This part joins a drone's motor to its arm and houses the speed controller below the motor. Needed: 1,800 a year.

Datum: rotor axis at the height of the arm's axis; x outwards, z up.
- Arm tube: 40 mm, ends at x = -48; a 3.05 mm hole in its underside at x = -72 sets the motor upright.
- A cap over the tube's upper half has screw holes for M4 at x = -78 and -68, y = ±27.5.
- Stator carrier: stands on z = 0, with a 27.96 mm spigot 3 mm long and M4 threads on a 17.5 mm radius at 0, 120 and 240 degrees.
- Cover: 90 mm disc at z = -23, M3 holes on a 40.5 mm radius at 45 degrees and every 90 from there.
- The controller stands on the cover and reaches z = -6.5.
- Three 4.5 mm motor wires come down near x = -29, y = 9.5 to 19.5.
- A 21 × 10 mm plug must pass into the tube, 10.5 mm below its axis.
- Loads: 145 N up, 5.7 N m about the rotor axis. Spray.

Thrust acts about 70 mm beyond the middle of the tube's grip, so the clamp sees 145 × 0.07 = 10 N m as well as the motor's torque. I make housing and clamp one piece, milled from 30 mm 6061-T6 plate and anodised against spray.

A half-round cradle, 45 mm long, takes the tube's lower half. Its wings are 7.5 mm thick, which gives the M4 threads nearly two diameters. A 2.98 mm reamed hole grips a 3 mm pin that enters the tube and fixes the angle.

The housing is a 92 mm cup with a 3 mm roof and 2 mm wall, open below for the controller. Four bosses thicken the wall only where the cover's M3 screws bite. The roof has a 28 mm hole to centre the carrier, three screw holes and a slot for the motor wires. A 26 × 14 mm port lets the plug through to the tube.

The part in FreeCAD (millimetres):

```python
"""Motor base."""

import FreeCAD as App
import Part
from FreeCAD import Vector
from math import atan2, cos, degrees, hypot, radians, sin, sqrt, tan

PITCH = {3: 0.5, 4: 0.7, 5: 0.8, 6: 1}
CLEAR = {3: 3.4, 4: 4.5, 5: 5.5, 6: 6.6}
DOWEL_SEAT = 2.98  # reamed under size, since only its grip keeps an m6 pin from shaking out
TUBE_D = 40
BASE_D, BASE_H, BASE_WALL, BASE_ROOF = 92, 23, 2, 3
CRADLE_X0, CRADLE_X1, CRADLE_R, WING_X, WING_T, WING_W = -93, -47, 23, -84, 7.5, 33
CLAMP_HOLES = [(x, y) for x in (-78, -68) for y in (-27.5, 27.5)]
CAP_WINDOWS = (-80, -64)
POD_PIN_X = sum(CAP_WINDOWS) / 2
PORT_Z, WIRE_PORT = -10.5, (26, 14, 5.2)  # width, height and corner: the arm's XT90 plug passes it
PHASE_Y = (9.5, 14.5, 19.5)
PHASE_SLOT_X = -29
PHASE_SLOT_W = 7
COVER_HOLE_R = 40.5
COVER_HOLE_ANGLES = (45, 135, 225, 315)
COVER_HOLES = [(COVER_HOLE_R * cos(radians(a)), COVER_HOLE_R * sin(radians(a))) for a in COVER_HOLE_ANGLES]
PILOT_D = 28
CARRIER_HOLE_R = 17.5
CARRIER_HOLES = [(CARRIER_HOLE_R * cos(radians(a)), CARRIER_HOLE_R * sin(radians(a))) for a in (0, 120, 240)]
COVER_THREAD_L = 8
X_AXIS = Vector(1, 0, 0)


def tapped(d, depth):
    """A blind tapped hole, up from z = 0, drilled three pitches deeper."""
    core, drilled = (d - PITCH[d]) / 2, depth + 3 * PITCH[d]
    points = [(0, 0), (d / 2, 0), (d / 2, depth), (core, depth), (core, drilled), (0, drilled + core * tan(radians(20))), (0, 0)]
    face = Part.Face(Part.makePolygon([Vector(r, 0, z) for r, z in points]))
    return face.revolve(Vector(0, 0, 0), Vector(0, 0, 1), 360)


def both_sides(points):
    """An outline from its half above the x axis."""
    return [*points, *((x, -y) for x, y in reversed(points))]


def near(shape, points):
    """The upright edges of a shape that stand at these points."""
    return [e for e in shape.Edges if any(hypot(e.CenterOfMass.x - x, e.CenterOfMass.y - y) < 0.01 for x, y in points)]


def arc(a, b, c):
    return Part.Arc(a, b, c).toShape()


def polar(r, a, z=0):
    return Vector(r * cos(radians(a)), r * sin(radians(a)), z)


def base_plan():
    """The base from above: the disc, flaring into the wings that carry the clamp screws."""
    r = BASE_D / 2
    wing = [(WING_X, WING_W), (-62, WING_W), (-57, 27)]
    neck = (-sqrt(r**2 - 27**2), 27)
    points = [Vector(x, y, 0) for x, y in both_sides([*wing, neck])]
    outline = Part.makePolygon(points[4:] + points[:4])
    plan = Part.Face(Part.Wire(outline.Edges + [arc(points[3], Vector(r, 0, 0), points[4])]))
    body = plan.extrude(Vector(0, 0, -BASE_H))
    body = body.makeFillet(24, near(body, both_sides([neck])))
    return body.makeFillet(5.5, near(body, both_sides(wing)))


def pocket_plan():
    """The hollow from below, rounded where the cover's screw posts meet the wall."""
    wall, post, r, z = BASE_D / 2 - BASE_WALL, 4, 4.2, -BASE_ROOF
    # centre of a rounding, seen along the line to its post
    x = ((wall - r) ** 2 + COVER_HOLE_R**2 - (post + r) ** 2) / (2 * COVER_HOLE_R)
    turn = degrees(atan2(sqrt((wall - r) ** 2 - x**2), x))
    edges = []
    for a in COVER_HOLE_ANGLES:
        centre = polar(COVER_HOLE_R, a, z)
        on_wall, on_post, middle = [], [], []
        for b in (a - turn, a + turn):
            c = polar(wall - r, b, z)
            to_post = (centre - c) * (1 / (post + r))
            on_wall.append(polar(wall, b, z))
            on_post.append(c + to_post * r)
            way = polar(1, b) + to_post
            middle.append(c + way * (r / way.Length))
        edges += [
            arc(polar(wall, a - 90 + turn, z), polar(wall, a - 45, z), on_wall[0]),
            arc(on_wall[0], middle[0], on_post[0]),
            arc(on_post[0], polar(COVER_HOLE_R - post, a, z), on_post[1]),
            arc(on_post[1], middle[1], on_wall[1]),
        ]
    return Part.Face(Part.Wire(edges))


def phase_slot():
    r = PHASE_SLOT_W / 2
    x0, x1, y0, y1 = PHASE_SLOT_X - r, PHASE_SLOT_X + r, PHASE_Y[0], PHASE_Y[2]
    a, b, c, d = (Vector(x, y, 1) for x, y in ((x1, y0), (x1, y1), (x0, y1), (x0, y0)))
    slot = Part.Wire([
        Part.LineSegment(a, b).toShape(),
        arc(b, Vector(PHASE_SLOT_X, y1 + r, 1), c),
        Part.LineSegment(c, d).toShape(),
        arc(d, Vector(PHASE_SLOT_X, y0 - r, 1), a),
    ])
    return Part.Face(slot).extrude(Vector(0, 0, -BASE_H - 2))


def through_hole(d, x, y):
    return Part.makeCylinder(d / 2, BASE_H + 2, Vector(x, y, -BASE_H - 1))


# what is cut away under the wings
cradle_l = CRADLE_X1 - CRADLE_X0
waste = Part.makeBox(cradle_l, BASE_D, BASE_D, Vector(CRADLE_X0, -BASE_D / 2, -WING_T - BASE_D))
waste = waste.cut(Part.makeCylinder(CRADLE_R, cradle_l, Vector(CRADLE_X0, 0, 0), X_AXIS))
waste = waste.makeFillet(5.2, [
    e for e in waste.Edges
    if e.BoundBox.XLength > 1 and abs(e.CenterOfMass.z + WING_T) < 0.01 and abs(e.CenterOfMass.y) < CRADLE_R
])

pocket = pocket_plan().extrude(Vector(0, 0, -BASE_H))

base = base_plan()
base = base.makeChamfer(1, [e for e in base.Edges if abs(e.CenterOfMass.z) < 0.01])
base = base.cut(waste)

end_l = WING_X - CRADLE_X0
cradle_end = Part.makeCylinder(CRADLE_R, end_l, Vector(CRADLE_X0, 0, 0), X_AXIS)
cradle_end = cradle_end.common(Part.makeBox(end_l, BASE_D, BASE_D, Vector(CRADLE_X0, -BASE_D / 2, -BASE_D)))
base = base.fuse(cradle_end).removeSplitter()

base = base.cut(Part.makeCylinder(TUBE_D / 2, 60, Vector(CRADLE_X1 - 1 - 60, 0, 0), X_AXIS))
base = base.cut(pocket)

port_w, port_h, port_r = WIRE_PORT
port = Part.makeBox(12, port_w, port_h, Vector(CRADLE_X1 - 2, -port_w / 2, PORT_Z - port_h / 2))
port = port.makeFillet(port_r, [e for e in port.Edges if e.BoundBox.XLength > 1])
base = base.cut(port)

holes = [through_hole(PILOT_D, 0, 0)]
holes += [through_hole(CLEAR[4], x, y) for x, y in CARRIER_HOLES]
holes.append(phase_slot())
holes.append(through_hole(DOWEL_SEAT, POD_PIN_X, 0))
holes += [through_hole(4, x, y) for x, y in CLAMP_HOLES]
holes += [tapped(3, COVER_THREAD_L).translated(Vector(x, y, -BASE_H)) for x, y in COVER_HOLES]
for hole in holes:
    base = base.cut(hole)

result = base.removeSplitter()
Part.show(result)
```
